This is the hard core of a robot thumb's tip. It turns on the segment behind it, pushed round by a pair of links. Datum: the thumb's base hinge, middle plane; x to the tip, y to the gripping side, mm.

- Hinge at (78, 5): two flanged bushes, seat Ø3.5, flanges seated 7.6 apart; the fork's ears have radius 3.5.
- Ø2 pin at (74.18, 1.18): a link 2.65 either side of the middle, and between them the loop of a return spring, 0.6 wire, that pulls toward the base.
- A soft cap, 1.2 thick and 3.5 at the very tip, will be moulded round the tip. Its rear edge runs (79.2, −10), (79.2, −0.6), (83.1, 2), (83.1, 18).
- Tip with cap within x=115 and 17 wide.
- Motion 44°. Load 15 N on the pad at (97, 11), which puts about 60 N on the pin.
- Indoors. Yearly need: 1,000.

Most of this part is a core for rubber, with one precise joint at its rear. Die casting in A380 gives the rounded form, with 1.5° of draft, and leaves only reaming and spot-facing.

Over its cap the tip ends at x = 104.8. Its sides are flat and narrow toward the front, from about 14 to 12 mm. The core follows the same form 1.2 mm further in, and ends 3.5 mm short of the tip to leave room for the thicker cap there.

The hinge lug has a radius of 3 mm and is faced to 7.6 mm for the bush flanges. Where the links pass it drops to a tongue 5.2 mm wide, which holds the pin in an eye with 1.1 mm of wall. The body is cut back 0.35 mm clear of the fork's ears.

A slide leaves a slot about 2.5 mm wide through the tongue, so the spring's loop can reach the pin between the links. It runs on to x = 90 and hollows the core.

The part in CadQuery (millimetres):

```python
"""Thumb end segment."""

import math
import cadquery as cq


def polar(radius, angle, about=(0, 0)):
    return (about[0] + radius * math.cos(math.radians(angle)), about[1] + radius * math.sin(math.radians(angle)))


def heading(a, b):
    return math.degrees(math.atan2(b[1] - a[1], b[0] - a[0]))


DRAFT = 1.5  # cast and moulded walls lean in from their parting line
SLOPE = math.tan(math.radians(DRAFT))
PIN_D = 2
BUSH_D = 3.5
TONGUE_HALF, LUG_HALF, LUG_R, PIN_LUG_R, LUG_SEAT_D = 2.6, 3.8, 3, 2.1, 6  # the links lie beside the tongue, the bushes' flanges on the lug
CAST_LUG_HALF, LUG_FLAT, HOOK_SLOT, WAIST_R = 4, -1, 1.25, 1
EAR_R, JOINT_GAP = 3.5, 0.35
PAD_T = 1.2
TIP_DOME = 7.5
TIP_CUSHION = 3.5
THUMB_END = (78, 5)
TIP_PIN = polar(5.4, -135, THUMB_END)
THUMB_TIP_ROWS = [(77, -4.8, 11.4, 7.7, 2.7), (84, -3.4, 12, 8, 2.5), (92, -0.6, 12.6, 7.6, 2.3), (104.8, 3, 12.1, 6.3, 2.2)]
THUMB_TIP_FLATS = [(76, 7.3), (106, 5.8)]  # x, half width over the tip's flat sides


def outline(sketch, *corners):
    """A polygon through corners (x, y) or (x, y, radius)."""
    points, ends = [cq.Vector(*c[:2]) for c in corners], []
    for k, corner in enumerate(corners):
        p = points[k]
        if len(corner) < 3:
            ends.append((p,))
            continue
        a, b = (points[k - 1] - p).normalized(), (points[(k + 1) % len(points)] - p).normalized()
        half = math.acos(a.dot(b)) / 2
        run = corner[2] / math.tan(half)
        ends.append((p + a * run, p + (a + b).normalized() * (corner[2] * (1 / math.sin(half) - 1)), p + b * run))
    sketch = sketch.moveTo(ends[-1][-1].x, ends[-1][-1].y)
    for start, *arc in ends:
        sketch = sketch.lineTo(start.x, start.y)
        if arc:
            sketch = sketch.threePointArc(*arc)
    return sketch.close()


def belt(*circles, waist=0):
    """The outline of a band round circles (centre, radius), listed anticlockwise. A waist radius rounds the notch between the first two."""
    pairs = list(zip(circles, circles[1:] + circles[:1]))
    normals = [heading(a, b) - math.degrees(math.acos((ra - rb) / math.dist(a, b))) for (a, ra), (b, rb) in pairs]
    leave, reach = list(normals), list(normals)
    if waist:
        (a, ra), (b, rb) = pairs[0]
        span = math.dist(a, b)
        centre = polar(ra + waist, heading(a, b) - math.degrees(math.acos((span**2 + (ra + waist) ** 2 - (rb + waist) ** 2) / (2 * span * (ra + waist)))), a)
        leave[0], reach[0] = heading(a, centre), heading(b, centre)
    sketch = cq.Workplane("XY").moveTo(*polar(circles[0][1], reach[-1], circles[0][0]))
    for k, ((a, ra), (b, rb)) in enumerate(pairs):
        wrap = (leave[k] - reach[k - 1]) % 360
        start, end = polar(ra, leave[k], a), polar(rb, reach[k], b)
        sketch = sketch.threePointArc(polar(ra, reach[k - 1] + wrap / 2, a), start)
        if waist and k == 0:
            middle = ((start[0] + end[0]) / 2, (start[1] + end[1]) / 2)
            sketch = sketch.threePointArc(polar(waist, heading(centre, middle), centre), end)
        else:
            sketch = sketch.lineTo(*end)
    return sketch.close()


def drafted(profile, height, draft=DRAFT):
    """A profile extruded both ways from the parting plane z = 0."""
    upper = profile.extrude(height, taper=draft)
    return upper.union(upper.mirror("XY"))


def cylinder(at, diameter, z0, z1):
    return cq.Workplane("XY", origin=(*at, z0)).circle(diameter / 2).extrude(z1 - z0)


def channel(*stations):
    """A cored passage along x through stations (x, y0, y1, half width, corner radius)."""
    wires = [
        outline(cq.Workplane("YZ", origin=(x, 0, 0)), (y0, -half, r), (y1, -half, r), (y1, half, r), (y0, half, r)).val()
        for x, y0, y1, half, r in stations
    ]
    return cq.Workplane(obj=cq.Solid.makeLoft(wires, True))


def bush_seat(at):
    """A reamed bore for two bushes, with a spot face for each flange."""
    return (
        cylinder(at, BUSH_D, -LUG_HALF, LUG_HALF)
        .union(cylinder(at, LUG_SEAT_D, LUG_HALF, LUG_HALF + 1))
        .union(cylinder(at, LUG_SEAT_D, -LUG_HALF - 1, -LUG_HALF))
    )


def section(x, y0, y1, z0, z1, upper, lower, slope):
    """The outline across x: two superellipses of the given fullness, which lean in from z = 0 by the draft."""
    y, half, edges = (y0 + y1) / 2, (y1 - y0) / 2, []
    for high, power in ((z1, upper), (z0, lower)):
        lean = min(slope * abs(high), 0.6 * half)
        turns = [k * math.pi / 400 for k in range(401)]
        rise = [abs(math.sin(t)) ** (2 / power) if 0 < k < 400 else 0 for k, t in enumerate(turns)]
        fine = [cq.Vector(x, y + (half - lean * r) * math.copysign(abs(math.cos(t)) ** (2 / power), math.cos(t)), high * r) for t, r in zip(turns, rise)]
        run = [0]
        for a, b in zip(fine, fine[1:]):
            run.append(run[-1] + (b - a).Length)
        points = [fine[0]]
        for k in range(1, 12):
            s = run[-1] * k / 12
            i = sum(r <= s for r in run) - 1
            points.append(fine[i] + (fine[i + 1] - fine[i]) * ((s - run[i]) / (run[i + 1] - run[i])))
        points.append(fine[-1])
        ways = [cq.Vector(0, -lean, way * high).normalized() * (run[-1] / 12) for way in (1, -1)]
        edges.append(cq.Edge.makeSpline(points, tangents=ways, parameters=list(range(13)), scale=False))
    return cq.Wire.assembleEdges(edges)


def domed(a, b, depth):
    """Rows that run on from a toward b and close in a dome there."""
    out = []
    for f in (1, 0.99, 0.97, 0.93, 0.87, 0.8, 0.7, 0.6, 0.5, 0.4, 0.3, 0.2, 0.12):
        back = depth * (1 - math.sqrt(1 - f * f)) / (b[0] - a[0])
        x, y0, y1, z0, z1, *fullness = (v + (u - v) * back for u, v in zip(a, b))
        y = (y0 + y1) / 2
        out.append((x, y + (y0 - y) * f, y + (y1 - y) * f, z0 * f, z1 * f, *fullness))
    return out


def even(rows, count):
    """Rows at even steps, on curves that pass through the given ones and never overshoot them."""
    steps = [math.hypot(b[0] - a[0], max(abs(v - u) for u, v in zip(a[1:5], b[1:5]))) for a, b in zip(rows, rows[1:])]
    rates = [[(v - u) / h for u, v in zip(a, b)] for a, b, h in zip(rows, rows[1:], steps)]
    slopes = [rates[0], *([2 * p * q / (p + q) if p * q > 0 else 0 for p, q in zip(a, b)] for a, b in zip(rates, rates[1:])), rates[-1]]
    out = []
    for i in range(count):
        s, k = i * sum(steps) / (count - 1), 0
        while k < len(steps) - 1 and s > steps[k]:
            s, k = s - steps[k], k + 1
        t, h = s / steps[k], steps[k]
        out.append([(1 + 2 * t) * (1 - t) ** 2 * a + t * (1 - t) ** 2 * h * p + t * t * (3 - 2 * t) * b + t * t * (t - 1) * h * q
                    for a, b, p, q in zip(rows[k], rows[k + 1], slopes[k], slopes[k + 1])])
    return out


def steepness(rows, k, column):
    a, b = rows[max(k - 1, 0)], rows[min(k + 1, len(rows) - 1)]
    return math.hypot(1, (b[column] - a[column]) / (b[0] - a[0]))


def body(rows, wall, dome, count):
    """A smooth domed solid along x through rows (x, y0, y1, z0, z1, fullness above, below). With a wall: the room inside it, which runs past the open end."""
    if wall:
        rows = [[r[0], *(r[i] + wall * steepness(rows, k, i) * (1 if i % 2 else -1) for i in range(1, 5)), *r[5:]] for k, r in enumerate(rows)]
        rows[0][0] -= wall
        rows[-1][0] -= TIP_CUSHION
    rows = even([*rows[:-1], *domed(*rows[-2:], dome - 2.5 * wall)], count)
    wires = [section(*r, SLOPE * min(max(steepness(rows, k, 1), steepness(rows, k, 2)), 4)) for k, r in enumerate(rows)]
    return cq.Workplane(obj=cq.Solid.makeLoft(wires))


def digit(rows, wall, dome):
    return body([(x, y0, y1, -half, half, n, n) for x, y0, y1, half, n in rows], wall, dome, 28)


def bed_for(zone, inner):
    """What a segment gives up to its rubber."""
    return drafted(zone, 12, -DRAFT).cut(inner)


def end_lugs(pivot, pin):
    """A tongue that holds the link pin, waisted to clear the spring, and the wider lug for the bushes, which is cut back where the links pass."""
    x, y = pivot
    root = [((x + 1.2, y - 4.4), 1.5), ((x + 4.5, y + 1), 1.5)]
    kept = cq.Workplane("XY", origin=(x + LUG_FLAT, y, 0)).box(20, 30, 20, centered=(False, True, True))
    lug = drafted(belt((pivot, LUG_R), *root), CAST_LUG_HALF).intersect(kept)
    tongue = drafted(belt((pivot, LUG_R), (pin, PIN_LUG_R), *root, waist=WAIST_R), TONGUE_HALF)
    return lug.union(tongue)


def thumb_tip(wall=0):
    (rear, wide), (front, narrow) = ((x, half - wall) for x, half in THUMB_TIP_FLATS)
    flats = (
        cq.Workplane("XZ", origin=(0, 20, 0))
        .polyline([(rear, -wide), (front, -narrow), (front, narrow), (rear, wide)])
        .close()
        .extrude(40)
    )
    return digit(THUMB_TIP_ROWS, wall, TIP_DOME).intersect(flats)


def thumb_pad_zone():
    return outline(cq.Workplane("XY"), (79.2, -10), (110, -10), (110, 18), (83.1, 18), (83.1, 2, 4), (79.2, -0.6, 1))


def thumb_end_core():
    return channel((68, -1.3, 9, HOOK_SLOT + 10 * SLOPE, 0.8), (79, -1, 8.6, HOOK_SLOT - SLOPE, 0.8), (90, 2.2, 8.2, HOOK_SLOT - 12 * SLOPE, 0.8))


def thumb_end_casting():
    x, y = THUMB_END
    zone = cq.Workplane("XY").polyline([(x, -9), (108, -9), (108, 16), (x + 4.4, 16), (x + 3.4, y), (x, y - 1)]).close()
    joint = cq.Workplane("XY", origin=(x, y, 0)).circle(EAR_R + JOINT_GAP)
    return (
        thumb_tip()
        .intersect(drafted(zone, 12))
        .cut(drafted(joint, 12, -DRAFT))
        .cut(bed_for(thumb_pad_zone(), thumb_tip(PAD_T)))
        .union(end_lugs(THUMB_END, TIP_PIN))
        .cut(thumb_end_core())
    )


casting = thumb_end_casting()
pivot = THUMB_END
pin = TIP_PIN

segment = casting.cut(bush_seat(pivot)).cut(cylinder(pin, PIN_D, -TONGUE_HALF, TONGUE_HALF))

result = segment
```
